In each of a robot's two wheel gearboxes, an intermediate shaft takes 11.5 N m from an 80-tooth gear and drives a 90-tooth, module 1.5 axle gear at 5:1, in both directions and with shocks. Measured from the inner plate's gear side, 12 mm bearings lie from -8 to 0 and from 42 to 50 mm, the 80-tooth gear, with a 16 mm bore and a 5 mm key, lies from 1 to 15 mm, and the axle gear from 17 to 35 mm, its axis 81 mm away. Two shafts are needed a year.

A 5:1 ratio from 90 teeth needs 18 teeth, and these also give the 81 mm centre distance. The root of such a pinion is only 23.25 mm across. A loose pinion on a 16 mm shaft would keep 1.3 mm of steel above its keyway, so I cut the teeth on the shaft itself.

They are 22 mm long, to cover the axle gear with 2 mm over at each end. Tooth force is 11.5 / 0.0135 = 850 N, and root stress about 850 / (18 × 1.5 × 0.31) = 102 MPa. Shocks will exceed that, so the shaft is 16MnCr5, case-hardened for a hard flank over a tough core.

It is turned with grinding stock, keyseated and hobbed. After hardening, the 12 mm journals and the 16 mm gear seat are ground, since heat distorts them. The pinion's end stops the gear. The outer shoulder is 0.2 mm short of its bearing, so the shaft cannot bind.

The model, in build123d:

```python
"""Layshaft. The second stage's pinion is cut on it. z runs outward from the robot's middle; the inner plate's gear side is z = 190."""

from math import acos, cos, degrees, radians, sin, sqrt
from build123d import *

END_FLOAT = 0.2
MODULE = 1.5
BACKLASH = 0.12
LAY_PINION_TEETH = 18
CHEEK_T, INNER_Y, CAVITY = 15, 175, 42
GEARS_Y = INNER_Y + CHEEK_T
OUTER_Y = GEARS_Y + CAVITY
LAY_BEARING = (12, 28, 8)
LAY_GEAR_Y, LAY_GEAR_W, LAY_SEAT_D, LAY_PINION_W = GEARS_Y + 1, 14, 16, 22
KEY_LAY = (5, 5, 12, 3, 2.3)
KEY_LAY_Y = LAY_GEAR_Y + LAY_GEAR_W / 2 - 0.5


def polar(r, angle):
    return r * cos(radians(angle)), r * sin(radians(angle))


def outline(points, plane=Plane.XY):
    """A polygon; a third number rounds that corner."""
    with BuildSketch(plane) as sketch:
        with BuildLine():
            Polyline(*[p[:2] for p in points], close=True)
        make_face()
        for radius in {p[2] for p in points if len(p) > 2 and p[2]}:
            corners = [Vector(p[:2]) for p in points if len(p) > 2 and p[2] == radius]
            fillet([v for v in sketch.vertices() if any((Vector(v) - c).length < 1e-4 for c in corners)], radius)
    return sketch.sketch


def chamfered(profile):
    """The corners (radius, z) of a turned profile of (diameter, z); a third number chamfers that corner."""
    plain, corners = [Vector(p[0] / 2, p[1]) for p in profile], []
    for k, p in enumerate(profile):
        near = (plain[k - 1], plain[(k + 1) % len(plain)])
        corners += [plain[k] + (n - plain[k]).normalized() * p[2] for n in near] if len(p) > 2 else [plain[k]]
    return [(c.X, c.Y) for c in corners]


def half_section(profile):
    return outline(chamfered(profile), Plane.XZ)


def keyseat(key, shaft, z):
    """The floor of a round-ended keyseat, on a shaft's +x side."""
    with BuildSketch(Plane.YZ.offset(shaft / 2 - key[3])) as sketch:
        with Locations((0, z)):
            SlotOverall(key[2], key[0], rotation=90)
    return sketch.sketch


def teeth(count, z):
    """The outline of a 20 degree involute spur gear, with a tooth on +x."""
    pitch = MODULE * count / 2
    base, tip, root = pitch * cos(radians(20)), pitch + MODULE, pitch - 1.25 * MODULE
    involute = lambda r: degrees(sqrt(max(r * r / base ** 2 - 1, 0)) - acos(min(base / r, 1)))
    half = lambda r: 90 / count - degrees(BACKLASH / 2 / pitch) + involute(pitch) - involute(r)
    start = max(base, root + 0.4)
    flank, foot = (start, (start + tip) / 2, tip), half(start) + degrees(0.35 / root)
    tooth = [Edge.make_line(polar(tip, -half(tip)), polar(tip, half(tip))), Edge.make_line(polar(root, foot), polar(root, 360 / count - foot))]
    for side in (-1, 1):
        tooth += [Edge.make_three_point_arc(*[polar(r, side * half(r)) for r in flank]), Edge.make_line(polar(root, side * foot), polar(start, side * half(start)))]
    with BuildSketch(Plane.XY.offset(z)) as sketch:
        add(Face(Wire([edge.rotate(Axis.Z, 360 * k / count) for k in range(count) for edge in tooth])))
    return sketch.sketch


LAY_JOURNAL = LAY_BEARING[0] + 0.01
LAY_PINION_Y, LAY_TIP_D = LAY_GEAR_Y + LAY_GEAR_W, MODULE * (LAY_PINION_TEETH + 2)
LAYSHAFT = [(0, GEARS_Y - LAY_BEARING[2]), (LAY_JOURNAL, GEARS_Y - LAY_BEARING[2], 0.5), (LAY_JOURNAL, GEARS_Y), (LAY_SEAT_D + 0.02, GEARS_Y, 0.3), (LAY_SEAT_D + 0.02, LAY_PINION_Y),
            (LAY_TIP_D, LAY_PINION_Y), (LAY_TIP_D, LAY_PINION_Y + LAY_PINION_W), (LAY_SEAT_D, LAY_PINION_Y + LAY_PINION_W), (LAY_SEAT_D, OUTER_Y - END_FLOAT, 0.3),
            (LAY_JOURNAL, OUTER_Y - END_FLOAT), (LAY_JOURNAL, OUTER_Y + LAY_BEARING[2], 0.5), (0, OUTER_Y + LAY_BEARING[2])]

with BuildPart() as part:
    revolve(half_section([(min(p[0], LAY_SEAT_D + 0.02), *p[1:]) for p in LAYSHAFT if p[0] < LAY_TIP_D]), Axis.Z)
    extrude(teeth(LAY_PINION_TEETH, LAY_PINION_Y), LAY_PINION_W, dir=(0, 0, 1))
    extrude(keyseat(KEY_LAY, LAY_SEAT_D, KEY_LAY_Y), KEY_LAY[1], mode=Mode.SUBTRACT)

result = part.part
```
